The gear head of a 115 mm angle grinder holds the bevel gears and carries the tool on its stand. Measure from where the motor and spindle axes cross. On the motor axis a 22 x 7 mm bearing starts at 29 mm, a 1 mm steel retainer lies on the head's face at 36 mm, and the housing joins at 37 mm with four 3.9 mm screws and 6.35 mm hollow dowels on a 48 x 47 mm grid. On the spindle axis, positive toward the disc, a 10 x 8 mm needle cup lies from −5.5 to 2.5 mm. A bearing plate closes the head at 16 mm, with a 49.96 mm spigot and four M4 screws at 43 x 38 mm. The crown gear is 46 mm across. A 6 mm lock pin runs 12 mm from the spindle, opposite the motor. M8 side-handle threads, 19.5 mm toward the motor and 1.5 mm toward the disc, carry 180 N each. Spindle torque reaches 1.9 Nm. Cooling air leaves here; grease must stay in. The nose stays within 30 mm of the spindle. 20,000 yearly.

Both gear shafts locate in this one piece, so their seats decide how the teeth meet. Die-cast A380 gives the shape and carries heat away, but not the fits. The 22 mm bearing seat, the 9.98 mm needle seat and the 50 mm register for the plate are therefore machined. The needle cup presses in by 0.02 mm, and the spigot has 0.04 mm of clearance.

A slide on the motor side forms the bearing's surround and two air passages, one on the side away from the disc and one toward it, separate from the gear chamber. Two more pockets, at the bearing's sides, end blind and pass no air. A hood covers one outlet.

The M8 holes are tapped 11 mm deep in bosses that run out to the plate's joint face. Their seats stand 2.2 mm proud of the 58 mm wide body, so a nut there can be reached. The nose ends 28.5 mm from the spindle, and the side walls keep 4 mm outside the register.

The model, in FreeCAD:

```python
"""Gear head."""

import FreeCAD as App
import Part
from FreeCAD import Vector
from math import acos, atan2, cos, degrees, hypot, pi, radians, sin, tan

DRAFT = 1.5
CORE_DRAFT = 3
PITCH = {4: 0.7, 5: 0.8, 6: 1, 8: 1.25, 10: 1.5, 14: 2}  # ISO metric coarse
HEAD_FACE = 16
HEAD_TOP = -8.7
HEAD_HALF = 29
HEAD_NOSE = -28.5
REGISTER_D = 50
SPIGOT_H = 2.5
HEAD_FLANGE, FLANGE_SIZE, HEAD_SCREW_PITCH, HEAD_SCREW_SEAT = (27, 36), (60, 62), (48, 47), 30.5
DOWEL_D = 6.35
DOWEL_H = 3
PLATE_SCREW_PITCH = (43, 38)
BOLT_X = 1.5
BOLT_U = 19.5
BOLT_SEAT = 31.2
BOLT_BOSS = 15
LOCK_R = 12
BUTTON_D = 10.6
LOCK_D = 6
LOCK_FLOOR = -2.5
LOCK_GUIDE = 5.5
CEILING = 2.5
BUSH_SEAT = 9.98
BUSH = (6, 10, 8)
FRONT_BEARING = (8, 22, 7)
FRONT_BEARING_U = 29


def peg(d, z0, z1, draft=DRAFT):
    """A boss or cored hole, d across at z0, that narrows toward z1, or widens if the draft is negative."""
    return turn([(0, z0), (d / 2, z0), (d / 2 - abs(z1 - z0) * tan(radians(draft)), z1), (0, z1)])


def turn(points):
    """A profile of (radius, z) revolved about z."""
    profile = Part.makePolygon([Vector(r, 0, z) for r, z in [*points, points[0]]])
    return Part.Face(profile).revolve(Vector(0, 0, 0), Vector(0, 0, 1), 360)


def rod(d, z0, z1):
    return peg(d, z0, z1, 0)


def outline(points, r):
    """A convex polygon, taken anticlockwise, with its corners rounded."""
    circles = []
    for before, point, after in zip(points[-1:] + points[:-1], points, points[1:] + points[:1]):
        corner = Vector(*point)
        a = (Vector(*before) - corner).normalize()
        b = (Vector(*after) - corner).normalize()
        centre = corner + (a + b) * (r / a.cross(b).Length)
        circles.append((centre.x, centre.y, r))
    return hull(*circles)


def oblong(x0, x1, y0, y1, r):
    return outline([(x0, y0), (x1, y0), (x1, y1), (x0, y1)], r)


def hull(*circles):
    """The outline of a belt round circles (x, y, r), taken anticlockwise, as its arcs (x, y, r, start, sweep)."""
    pairs = list(zip(circles, circles[1:] + circles[:1]))
    ways = [atan2(b[1] - a[1], b[0] - a[0]) - acos((a[2] - b[2]) / hypot(b[0] - a[0], b[1] - a[1])) for a, b in pairs]
    return [(*b, t, (after - t) % (2 * pi)) for (a, b), t, after in zip(pairs, ways, ways[1:] + ways[:1])]


def slab(arcs, z0, z1, draft):
    """An outline at z0, extruded so that it narrows toward z1."""
    inset = abs(z1 - z0) * tan(radians(draft))

    def on(arc, t):
        """The points at angle t of an arc, at z0 and at z1."""
        x, y, r = arc[:3]
        return [Vector(x + (r - d) * cos(t), y + (r - d) * sin(t), z) for z, d in ((z0, 0), (z1, inset))]

    faces = []
    rims = [], []
    for arc, after in zip(arcs, arcs[1:] + arcs[:1]):
        x, y, r, t, sweep = arc
        start, middle, end = on(arc, t), on(arc, t + sweep / 2), on(arc, t + sweep)
        onward = on(after, after[3])
        faces.append(Part.makeLine(start[1], start[0]).revolve(Vector(x, y, z0), Vector(0, 0, 1), degrees(sweep)))
        faces.append(Part.Face(Part.makePolygon([end[0], onward[0], onward[1], end[1], end[0]])))
        for i, rim in enumerate(rims):
            rim.append(Part.Arc(start[i], middle[i], end[i]).toShape())
            rim.append(Part.makeLine(end[i], onward[i]))
    faces += [Part.Face(Part.Wire(rim)) for rim in rims]
    return Part.makeSolid(Part.makeShell(faces))


def block(x0, x1, y0, y1, z0, z1, draft=DRAFT):
    """A sharp-cornered oblong at z0, extruded so that it narrows toward z1."""
    inset = abs(z1 - z0) * tan(radians(draft))
    a, b = (0, inset) if z0 < z1 else (inset, 0)
    wedge = Part.makeWedge(
        x0 + a, min(z0, z1), -y1 + a, -y1 + b, x0 + b,
        x1 - a, max(z0, z1), -y0 - a, -y0 - b, x1 - b,
    )
    return wedge.rotated(Vector(0, 0, 0), Vector(1, 0, 0), 90)


def bar(a, b, w):
    return hull((*a, w / 2), (*b, w / 2))


def at(body, points=((0, 0),), plane=App.Placement()):
    """Copies of a body at points of a plane."""
    copies = []
    for x, y in points:
        copy = body.copy()
        copy.Placement = plane * App.Placement(Vector(x, y, 0), App.Rotation()) * body.Placement
        copies.append(copy)
    return Part.makeCompound(copies)


def above(origin, normal):
    """The space on the normal's side of a plane."""
    plane = App.Placement(Vector(*origin), App.Rotation(Vector(0, 0, 1), Vector(*normal)))
    return at(Part.makeBox(200, 200, 200, Vector(-100, -100, 0)), plane=plane)


def hole(d, depth):
    """A drilled hole that runs up from z = 0."""
    r = d / 2
    return turn([(0, -1), (r, -1), (r, depth), (0, depth + 0.6 * r)])


def tapped(size, depth):
    return hole(round(size - PITCH[size] + 0.01, 1), depth + 1.6 * PITCH[size]).fuse(rod(size, -1, depth))


def corners(a, b):
    return [(i * a / 2, j * b / 2) for i, j in ((1, 1), (-1, 1), (-1, -1), (1, -1))]


HEAD_OUTLINE = [(HEAD_NOSE, -11), (-24.5, -24), (-21.5, -HEAD_HALF), (27, -HEAD_HALF), (27, HEAD_HALF), (-21.5, HEAD_HALF), (-24.5, 24), (HEAD_NOSE, 11)]
PLATE_SCREWS = corners(*PLATE_SCREW_PITCH)
HEAD_SCREWS = corners(*HEAD_SCREW_PITCH)
HEAD_PORTS = [(oblong(-26.5, -15, -12, 12, 2), 10), (oblong(22, 26.5, -14, 14, 1.8), 26), (oblong(-5, 13, 15.5, 25.5, 2), 25.5), (oblong(-5, 13, -25.5, -15.5, 2), 25.5)]
MOTOR_SIDE = App.Placement(Vector(0, 0, 0), App.Rotation(Vector(1, 0, 1), 180))
PLATE_SIDE = App.Placement(Vector(0, 0, HEAD_FACE), App.Rotation(Vector(1, 0, 0), 180))
BOLT_SIDES = [App.Placement(Vector(BOLT_U, s * BOLT_SEAT, BOLT_X), App.Rotation(Vector(0, 0, 1), Vector(0, -s, 0))) for s in (-1, 1)]


def head_room():
    # guides the lock pin close up to the gear
    guide = peg(2 * LOCK_R + 8.8, CEILING, LOCK_GUIDE, CORE_DRAFT).common(
        block(-20, -6.6, -6.8, 6.8, CEILING, LOCK_GUIDE, CORE_DRAFT)
    )
    room = (
        turn([(0, -4.3), (17.5, -4.3), (23.9, 3), (REGISTER_D / 2 - 0.3, HEAD_FACE - 0.7), (REGISTER_D / 2 + 0.4, HEAD_FACE), (0, HEAD_FACE)])
        .cut(block(13, 30, -30, 30, -10, 7, CORE_DRAFT))
        .cut(slab(hull((0, 0, 8.6), (-LOCK_R, 0, 8.6)), -10, CEILING, CORE_DRAFT))
        .fuse(turn([(0, 4), (16, 4), (24, 6.3), (24, 8), (0, 8)]))
        .fuse(slab(oblong(9.7, HEAD_FLANGE[0] - 2.3, -10.9, 10.9, 3.3), HEAD_FACE, -10.2, CORE_DRAFT - 1))
        .cut(guide)
        .fuse(at(peg(LOCK_D - 0.6, LOCK_GUIDE, LOCK_FLOOR, 2), [(-LOCK_R, 0)]))
        .fuse(peg(BUSH[1] - 0.5, CEILING, CEILING - BUSH[2] - 0.5))
    )
    for s in (-1, 1):
        room = (
            room.fuse(at(peg(8.6, 5, -6.5, CORE_DRAFT), [(9.5, s * 17)]))
            .fuse(slab(bar((-10, s * 16), (-14.5, s * 22), 7.5), HEAD_FACE, 0, CORE_DRAFT))
            .fuse(slab(bar((15.5, s * 25.7), (20, s * 25.7), 4.6), HEAD_FACE, 8, CORE_DRAFT))
        )
    return room.fuse(at(peg(3.1, HEAD_FACE, HEAD_FACE - 9, 2), PLATE_SCREWS)).removeSplitter()


def head_motor_core():
    front, back = HEAD_FLANGE
    x, y = FLANGE_SIZE[0] / 2 - 2.8, FLANGE_SIZE[1] / 2 - 3.3
    core = (
        slab(oblong(-x, x, -y, y, 3), back, front + 3.5, 4)
        .cut(peg(FRONT_BEARING[1] + 7, front, back, 4))
        .cut(at(peg(12.5, front, back, 4), HEAD_SCREWS))
        .fuse(peg(FRONT_BEARING[1] - 0.55, back, FRONT_BEARING_U))
        .fuse(peg(19.8, FRONT_BEARING_U, 22, 2))
        .fuse(at(peg(3.8, back + DOWEL_H, front + 3.5, 2), HEAD_SCREWS))
    )
    for port, end in HEAD_PORTS:
        core = core.fuse(slab(port, front + 3.5, end, CORE_DRAFT))
    return at(core.removeSplitter(), plane=MOTOR_SIDE)


def bolt_core():
    """The jam nut's seat, and the lead for the side handle's thread."""
    return rod(BOLT_BOSS + 1, -40, 0).fuse(peg(6.4, 0, 14, CORE_DRAFT))


(front, back), (high, wide) = HEAD_FLANGE, FLANGE_SIZE

head = (
    slab(outline([(u + (u > 0), v) for u, v in HEAD_OUTLINE], 1), HEAD_FACE, -14, 1)
    .common(above((0, 0, HEAD_TOP), (0.07, 0, 1)))
    .common(above((HEAD_NOSE, 0, 2.5), (1, 0, 1.05)))
)
for s in (-1, 1):
    head = head.common(above((-22, s * HEAD_HALF, 1.5), (0.18, -s * 1.1, 1)))
    head = head.common(above((-25.5, s * 25, 4), (1, -s * 0.55, 1.2)))

flange_face = (front - 0.4, back + 2, -wide / 2, wide / 2)
flange_plate = Part.makeBox(back - front + 1, wide + 2, high, Vector(front - 1, -wide / 2 - 1, -high / 2))
flange_plate = flange_plate.makeFillet(10.5, [e for e in flange_plate.Edges if e.BoundBox.XLength > 1])
flange = (
    block(*flange_face, HEAD_FACE, -high / 2, 1)
    .fuse(block(*flange_face, HEAD_FACE, high / 2, 1))
    .common(flange_plate)
)

# hood over the air outlet
hood = block(0, front + 3, -15.5, 15.5, -8, 0.5 - high / 2).common(above((4, 0, HEAD_TOP), (20, 0, 23)))

# the side handle's bosses run out to the joint face
boss_outline = hull((BOLT_U, BOLT_X, BOLT_BOSS / 2), (BOLT_U, HEAD_FACE, BOLT_BOSS / 2 + 0.5))
bosses = block(
    BOLT_U - BOLT_BOSS, front + 1, -BOLT_SEAT - 0.6, BOLT_SEAT + 0.6, HEAD_FACE, HEAD_TOP, 1
).common(slab(boss_outline, -40, 40, 0).rotated(Vector(0, 0, 0), Vector(1, 0, 0), 90))

head = (
    head.fuse(flange)
    .fuse(hood)
    .fuse(bosses)
    .fuse(at(peg(17.3, -3, -13, CORE_DRAFT), [(-LOCK_R, 0)]))
    .removeSplitter()
    .cut(at(peg(BUTTON_D + 1.3, -13, LOCK_FLOOR, 2.2), [(-LOCK_R, 0)]))
    .fuse(at(rod(DOWEL_D, back, back + DOWEL_H), HEAD_SCREWS, MOTOR_SIDE))
    .cut(head_room())
    .cut(head_motor_core())
)
for side in BOLT_SIDES:
    head = head.cut(at(bolt_core(), plane=side)).cut(at(tapped(8, 11), plane=side))

head = (
    head.cut(at(tapped(4, 8.1), PLATE_SCREWS, PLATE_SIDE))
    .cut(at(hole(LOCK_D, 9), plane=App.Placement(Vector(-LOCK_R, 0, LOCK_GUIDE), App.Rotation(Vector(1, 0, 0), 180))))
    .cut(rod(REGISTER_D, HEAD_FACE - SPIGOT_H - 0.5, HEAD_FACE))
    .cut(rod(BUSH_SEAT, CEILING - BUSH[2], CEILING))
    .cut(at(rod(FRONT_BEARING[1], FRONT_BEARING_U, back), plane=MOTOR_SIDE))
    .cut(at(rod(4.2, front, back + DOWEL_H), HEAD_SCREWS, MOTOR_SIDE))
    .cut(at(rod(8, front - 1, HEAD_SCREW_SEAT), HEAD_SCREWS, MOTOR_SIDE))
)

result = head.removeSplitter()
Part.show(result)
```
